- Supports the rear of an exhaust silencer beside a helicopter's tail boom.
- Datum is the boom's axis, seen from behind, with distances outward and upward. The boom is 31.75 mm across.
- A clamp on the boom offers a flat rear face with two M4 threads, 27 and 37 mm out and 10.5 mm below the axis.
- An upright side frame runs past the clamp's outer end and on behind its rear face. Its inner face is 45 mm out, and its top edge 15 mm above the axis.
- The silencer is a 38.1 mm tube of 6061 aluminium with a 1.2 mm wall, parallel to the boom, 67 mm out and 83 mm up.
- Its front end rests on a sliding joint, which takes up growth as it warms.
- The silencer weighs about 0.15 kg. Pull-ups reach 2.5 g, and the engine shakes it all the time.
- The tube runs at an estimated 260 °C.
- 20 a year.

At 2.5 g the silencer weighs only 0.15 x 9.81 x 2.5 = 3.7 N. Heat and vibration matter more than strength, so I want one flat piece with no joint that can rattle loose at the hot end.

It is laser-cut from 2.28 mm 6061-T6, the same alloy as the tube, so the two can be welded. A 38.4 mm hole lets the tube slide through with 0.15 mm all round, and a rim 3.3 mm wide carries the weld.

The foot is 23 mm wide, from 20 to 43 mm out. That covers both M4 screws and clears the boom by 4 mm and the side frame by 2 mm. From there, above the frame's top edge, a broad arm leans out and up to the ring. Its inside corners have a 6 mm radius where arm and ring meet, since a sharp corner is where shaking would start a crack. The screws pass through 4.5 mm holes, which leave some room to line the silencer up with its sliding joint.

CAD program (build123d, mm):

```python
"""Right silencer bracket."""

import math
from build123d import *

X, Y, Z = Vector(1, 0, 0), Vector(0, 1, 0), Vector(0, 0, 1)
CLEAR = {3: 3.4, 4: 4.5, 5: 5.5, 6: 6.6}
SHEET = 2.28
Z_BOOM = 545
CAN_D = 38.1
CANS = {-1: Vector(-127, -67, 628), 1: Vector(6, 74, 625)}  # the middle of each silencer's front end
CLAMP_FACE_Y = (27, 37)
CLAMP_FACE_Z = -10.5


def aim(at, z_dir=Z, x_dir=None):
    """The place whose origin is `at` and whose z (and x) axis points that way."""
    z_dir = Vector(z_dir).normalized()
    x_dir = Vector(x_dir) if x_dir is not None else X if abs(z_dir.X) < 0.9 else Y
    return Location(Plane(at, x_dir - z_dir * x_dir.dot(z_dir), z_dir))


def polar(r, angle, z=0):
    return Vector(r * math.cos(math.radians(angle)), r * math.sin(math.radians(angle)), z)


def outline(points):
    """A closed outline through (u, v) or (u, v, corner radius)."""
    corners = [Vector(p[0], p[1]) for p in points]
    edges, marks = [], []
    for k, p in enumerate(points):
        here, radius = corners[k], p[2] if len(p) > 2 else 0
        back, on = (corners[k - 1] - here).normalized(), (corners[(k + 1) % len(points)] - here).normalized()
        half = math.acos(max(-1, min(1, back.dot(on)))) / 2
        run = radius / math.tan(half) if radius else 0
        marks.append((here + back * run, here + on * run))
        if radius:
            edges.append(Edge.make_three_point_arc(marks[-1][0], here + (back + on).normalized() * (radius / math.sin(half) - radius), marks[-1][1]))
    edges += [Edge.make_line(a[1], b[0]) for a, b in zip(marks, marks[1:] + marks[:1]) if (a[1] - b[0]).length > 1e-6]
    face = Face(Wire(edges))
    return Sketch([face if face.normal_at().Z > 0 else -face])


def slab(axis, start, end, shape, mode=Mode.ADD):
    """Extrudes an outline or sketch along "X" (drawn in y, z), "Y" (x, z) or "Z" (x, y)."""
    plane, way = {"X": (Plane.YZ, X), "Y": (Plane.XZ, Y), "Z": (Plane.XY, Z)}[axis]
    sketch = outline(shape) if isinstance(shape, (list, tuple)) else shape
    extrude(Pos(way * start) * (plane * sketch), amount=end - start, dir=way, mode=mode)


def chamfered(section):
    """(r, z) or (r, z, chamfer) as plain corners."""
    out = []
    for k, p in enumerate(section):
        here = Vector(p[0], p[1])
        ends = [here + (Vector(*q[:2]) - here).normalized() * p[2] for q in (section[k - 1], section[(k + 1) % len(section)])] if len(p) > 2 and p[2] else [here]
        out += [(round(e.X, 4), round(e.Y, 4)) for e in ends]
    return out


def spun(section, places=(Location(),), mode=Mode.ADD):
    """Revolves a half section (r, z) about z, at each of the places."""
    solid = Solid.revolve(Face(Wire.make_polygon([(r, 0, z) for r, z in chamfered(section)])), 360, Axis.Z)
    add([solid.moved(place) for place in places], mode=mode)


def ring_section(bore_d, outer_d, low, high, edge=0.3):
    return [(bore_d / 2, low, edge * bool(bore_d)), (outer_d / 2, low, edge), (outer_d / 2, high, edge), (bore_d / 2, high, edge * bool(bore_d))]


def peg(points, way, d, length, mode=Mode.ADD):
    spun(ring_section(0, d, 0, length, 0), [aim(p, way) for p in points], mode)


def bore(points, way, d, depth):
    """Plain holes that go in at the points, along way."""
    peg(points, way, d, depth, Mode.SUBTRACT)


def round_inside(sketch, radius):
    """The sketch with its sharp inside corners rounded, against cracks."""
    face = sketch.face()
    hollow = [v for v in face.outer_wire().vertices() if sum(face.is_inside(Vector(v) + polar(0.2, 15 + 30 * k)) for k in range(12)) > 6]
    return Sketch([face.fillet_2d(radius, hollow)])


def disc(d, u=0, v=0):
    return Sketch([Face(Wire.make_circle(d / 2, Plane((u, v, 0))))])


end = -1

out, rise = end * CANS[end].Y, CANS[end].Z - Z_BOOM
with BuildPart() as bracket:
    arm = outline([(20, CLAMP_FACE_Z - 6.5, 3), (43, CLAMP_FACE_Z - 6.5, 3), (43, 24, 8), (out + 8, rise - 16), (out - 16, rise + 8), (20, 30, 15)])
    slab("Z", 0, SHEET, round_inside(arm.fuse(disc(CAN_D + 7, out, rise)).clean(), 6))
    bore([(out, rise, 0)], Z, CAN_D + 0.3, SHEET)
    bore([(y, CLAMP_FACE_Z, 0) for y in CLAMP_FACE_Y], Z, CLEAR[4], SHEET)

result = bracket.part
```
